This plate carries the wet half of a fogging robot, about 25 kg when full. Origin on the mast's axis, x right, y forward, in mm.

- Below: four posts with M6 threads at (±108, ±62).
- Above: a plastic drip tray, 340 wide, from y −184 to 127, corners 26. It lies on the plate, with a hollow 12 across and 4 high over each post for the screw's head.
- Through the plate: the tray's funnel, 37.9 across at the plate's upper face and narrowing downward, at (100, −95); a 9.6 hose tail at (−108, 22); two sockets, 19 across, at (±105, −156).
- Underneath: a circuit board on four 4.2 spacers at (±35, −123) and (±35, −157).
- Six angles stand on the tray, each with two 4.5 holes: at (±62, 105) and (±78, 105), and at x ±131.5 with y −138, −122, 64 and 80. Angle and tray are 7 thick together.

A push on the mast can pull any of the four side angles up with 150 N. Leaks are possible. 2,000 a year.

It is a flat steel plate, 334 × 305 mm, 3 mm inside the tray's outline so that the tray covers its edge. Laser cutting makes outline and openings in one go.

The thickness follows from the angles' screws. They come from above, and nuts underneath would be awkward to reach, so I tap twelve M4 threads into the plate. At 4 mm they are one diameter long, and a 12 mm screw goes right through them.

The worst bending is at the rear posts: an angle's upright pulls 150 N, 78 mm from its post, which is 11.7 N m. Even if a strip only 60 mm wide carried it, less the 6.6 mm hole, that would be 82 MPa, about a third of the 235 MPa yield.

The funnel gets a 41 mm hole, the sockets 21.3 mm and the hose tail 16 mm. Powder coating protects the plate from leaks.

CAD program (OpenSCAD, mm):

```openscad
// Top plate.

$fn = 96;

WALL = 3;  // covers, tank and basin
THIN = 2.5;  // small mouldings
BRACKET_TAP = [0, 450];
BRACKET_HOLES = [[-8, 105], [8, 105]];
HOUSING_SCREWS = [for (x = [-70, 70]) [x, BRACKET_TAP[1]]];
PLATE_T = 4;  // deck, shelf and top plate
TRAY_PLAN = [-170, 170, -184, 127, 26];
TRAY_COLLAR = [14, 383];
FUNNEL = [36, 12.5];
UPPER_POSTS = [108, 62];
SOCKETS = [[-105, -156], [105, -156]];  // sealed M16 panel sockets, in the drip tray
SOCKET_HOLE = 16.3;
FOG_BOARD_Y = -140;
FOG_HOLES = [35, 17];
DRAIN_AT = [-108, 22];
OVERFLOW_AT = [100, -95];
LEG_Y = [-130, 72];
LEG_SHIFT = 26.5;
eps = 0.01;

function corners(x, y) = [for (sx = [-1, 1], sy = [-1, 1]) [sx * x, sy * y]];

FOG_BOARD_POSTS = [for (p = corners(FOG_HOLES[0], FOG_HOLES[1])) [p[0], FOG_BOARD_Y + p[1]]];

// A rounded rectangle [x0, x1, y0, y1, corner radius], drawn in by inset.
module outline(plan, inset = 0) {
    r = plan[4];
    offset(r = r - inset)
        translate([plan[0] + r, plan[2] + r])
            square([plan[1] - plan[0] - 2 * r, plan[3] - plan[2] - 2 * r]);
}

// Round holes, d across, at each spot.
module holes(d, spots) {
    for (p = spots)
        translate(p) circle(d = d);
}

module top_plate_blank() {
    difference() {
        outline(TRAY_PLAN, WALL);
        holes(6.6, corners(UPPER_POSTS[0], UPPER_POSTS[1]));
        holes(SOCKET_HOLE + 5, SOCKETS);
        holes(TRAY_COLLAR[0] + 2, [DRAIN_AT]);
        holes(FUNNEL[0] + 2 * THIN, [OVERFLOW_AT]);
        holes(4.2, FOG_BOARD_POSTS);
    }
}

// Places its children at every housing bracket and leg.
module at_brackets() {
    for (p = HOUSING_SCREWS)
        translate([p[0], 0, 0]) children();
    for (side = [-1, 1], y = LEG_Y)
        translate([side * LEG_SHIFT, y, 0]) rotate([0, 0, -90 * side]) children();
}

difference() {
    linear_extrude(PLATE_T) top_plate_blank();
    at_brackets()
        translate([0, 0, -eps])
            linear_extrude(PLATE_T + 2 * eps) holes(4, BRACKET_HOLES);
}
```
